- A brake's lining is pressed on this part with 235 N to stop a 2,800 rpm shaft with 4 N m.
- It lies on the flat aluminium end of a motor, centred on the shaft.
- Lining ring: 40 to 58 mm diameter.
- Fixing: M4 screws on a 72 mm circle. Three, at 30°, 150° and 270°, also hold the brake. Two, at 120° and 300°, hold this part alone.
- A hub 26.5 mm across its corners starts 1 mm above the aluminium and turns inside.
- A wiring duct passes at 90°, 19.6 mm wide, and a plug's socket at 210°, 9 mm wide. Both stay outside a radius of 31 mm.
- The brake is 84 mm across. Dry, dusty; 3,000 a year.

Bare aluminium would score under a lining, so the part is a flat steel wearing face. The pressure is low: 235 N on 1,385 mm² is 0.17 MPa. A 3 mm plate of C45, backed by the motor's end all round the lining, is enough.

The outline is flat work, so it is laser cut, and both faces are ground because the lining must bear all round. The 84 mm disc matches the brake. Its 32 mm bore clears the turning hub by nearly 3 mm a side and stays inside the lining's 40 mm.

Two open slots, 21 and 12 mm wide, let duct and plug pass. Their floors lie at a radius of 30.5 mm, 1.5 mm outside the lining, so the rubbing ring is never broken. Five 4.5 mm holes take the screws. Two of them keep the plate in place when the brake is taken off.

The model, in FreeCAD:

```python
"""Friction plate."""

from math import cos, hypot, radians, sin
import FreeCAD as App
import Part
from FreeCAD import Vector

CLEARANCE = {4: 4.5, 5: 5.5, 6: 6.6, 8: 9}
BRAKE_D = 84
BRAKE_CIRCLE = 72
BRAKE_ANGLE = 30
PLATE_T = 3
PLATE_BORE = 32
PLATE_ANGLE = 120
MOTOR_JACK, BRAKE_JACK = (90, 4, 21), (210, 1, 12)
JACKS = (MOTOR_JACK, BRAKE_JACK)
WAY_R = 30.5


def polar(r, angle):
    return (r * cos(radians(angle)), r * sin(radians(angle)))


def around(circle, first, count):
    return [polar(circle / 2, first + 360 * k / count) for k in range(count)]


BRAKE_SCREWS = around(BRAKE_CIRCLE, BRAKE_ANGLE, 3)
PLATE_SCREWS = around(BRAKE_CIRCLE, PLATE_ANGLE, 2)


def corners(plate):
    """The upright edges of the plate at which its rim breaks."""
    found = []
    for edge in plate.Edges:
        centre = edge.CenterOfMass
        if edge.BoundBox.ZLength > PLATE_T / 2 and abs(hypot(centre.x, centre.y) - BRAKE_D / 2) < 1e-3:
            found.append(edge)
    return found


def brake_ways(floor=WAY_R, corner=1):
    """The open slots in the plate's rim, for the wiring duct and for the plug's socket."""
    ways = []
    for angle, _, width in JACKS:
        way = Part.makeBox(BRAKE_D / 2, width, PLATE_T, Vector(floor, -width / 2, 0))
        way = way.makeFillet(corner, [e for e in way.Edges if e.BoundBox.ZLength > PLATE_T / 2])
        ways.append(way.rotated(Vector(0, 0, 0), Vector(0, 0, 1), angle))
    return ways


# The cylinder's seam lies in the motor's slot, so that the rim stays whole
piece = Part.makeCylinder(BRAKE_D / 2, PLATE_T)
piece = piece.rotated(Vector(0, 0, 0), Vector(0, 0, 1), MOTOR_JACK[0])
piece = piece.cut(brake_ways())
piece = piece.makeFillet(1, corners(piece))

holes = [Part.makeCylinder(PLATE_BORE / 2, PLATE_T)]
for x, y in BRAKE_SCREWS + PLATE_SCREWS:
    holes.append(Part.makeCylinder(CLEARANCE[4] / 2, PLATE_T, Vector(x, y, 0)))
piece = piece.cut(holes)

result = piece.removeSplitter()
Part.show(result)
```
